A camera arm's friction brake ends in a nut and a stud that have to be covered against fingers and wiping cloths, yet the nut is reset in service. Heights count from the outer face of the arm's fork, which turns underneath while the brake's parts stand still: a steel washer 28 mm across lies from 7 to 9.5 mm, the nut is 13 mm across flats, and the stud ends at 21.8 mm, or 23.3 once the brake has worn. The cover should also hide a 14 mm hole in the fork, 23 mm from the axis. A 6 mm stop pin, 22 mm from the axis, stands 4 mm out of the fork and turns with it under the cover. For 150 arms a year.

The washer stands still and has a wide, round rim, so the cap snaps round it. Four fingers, 6 mm wide and 1.2 mm thick, each have a barb that reaches 0.4 mm under the rim and a ledge that rests on top. Snapping on strains them by roughly 3%, which nylon takes. I print it in PA12 on edge, so that the layers run along the fingers; 150 a year don't pay for a mould with these undercuts. The cap is 62 mm across, enough to cover the hole. Its skirt ends 1.5 mm above the fork, which turns freely below it; the stop pin passes 4 mm inside the skirt. The roof's inside is at 24.3 mm, 1 mm above the stud's end when the brake is worn. At 23.3 mm there would be no clearance, and a stud or a print a few tenths out would then push the cap off its rim. An 8 x 2 mm notch in the skirt takes a lever.

The part in FreeCAD (millimetres):

```python
"""Lift brake cap."""

import FreeCAD as App
import Part
from FreeCAD import Vector

END_PLAY = 0.2
BUSH_FLANGE_T = 1
NOSE_HALF = 25
CAP_WALL = 2
CAP_GAP = 1.5
FORK_R = 34
CHEEK, HEAD, CAP = FORK_R - NOSE_HALF, 28, 62
SPRING_FITTED, SPRING_COUNT = 1.75, 2  # DIN 2093 disc springs in series; 2180 N hold 9.5 N m
NUT_H = 9.2
KEYED_T = 2.5
TAKE_UP = 1.5
ROOF_GAP = 1  # from the stud's end to the roof, with the brake worn
WASHER_T = 1.6
BARB, FINGER_T, FINGER_W, FINGER_ROOT, PRY_NOTCH = 0.4, 1.2, 6, 2, (8, 2)  # of the cap


def turned(profile):
    """A round piece about z, from the corners (radius, z) of its half section."""
    points = [Vector(x, 0, z) for x, z in profile]
    face = Part.Face(Part.makePolygon(points + points[:1]))
    return face.revolve(Vector(0, 0, 0), Vector(0, 0, 1), 360)


def snap_cap(under, over, floor):
    """Four fingers snap round a rim that lies from z = under to over; a notch in the skirt takes a lever. z = 0 is the cheek of the knuckle that the fork turns on, 9 mm below the fork's outer face."""
    r, edge, rim = CAP / 2, HEAD / 2, CHEEK + CAP_GAP
    bore, tip = edge + END_PLAY, under - 1.6
    skirt = [(r - CAP_WALL, floor), (r - CAP_WALL, rim), (r, rim), (r, floor + 1), (r - 1, floor + CAP_WALL), (0, floor + CAP_WALL), (0, floor)]
    ledge = [(bore, floor), (bore, over + 1), (edge - 2 * BARB, over + 1), (edge - 2 * BARB, over), (bore, over)]
    barb = [(bore, under + 0.1), (edge - BARB, under - 0.5), (edge - BARB, under - 0.8), (bore + 0.2, tip), (bore + FINGER_T, tip), (bore + FINGER_T, floor)]
    part = turned([*skirt, *ledge, *barb])

    gap_r, gap_h = bore + FINGER_T + 0.2, over + FINGER_ROOT - tip
    gaps = Part.makeCylinder(gap_r, gap_h, Vector(0, 0, tip))
    for x, y in ((CAP, FINGER_W), (FINGER_W, CAP)):
        gaps = gaps.cut(Part.makeBox(x, y, gap_h + 2, Vector(-x / 2, -y / 2, tip - 1)))
    part = part.cut(gaps)

    notch = Part.makeBox(PRY_NOTCH[0], r + 1 - gap_r, PRY_NOTCH[1], Vector(-PRY_NOTCH[0] / 2, gap_r, rim))
    return part.cut(notch)


# How far from the knuckle's cheek each piece of a brake begins; inner and outer are its keyed washers.
inner = CHEEK + BUSH_FLANGE_T
outer = inner + KEYED_T + SPRING_COUNT * SPRING_FITTED
washer = outer + KEYED_T
end = washer + WASHER_T + NUT_H + TAKE_UP

result = snap_cap(outer, washer, end + TAKE_UP + ROOF_GAP)
Part.show(result)
```
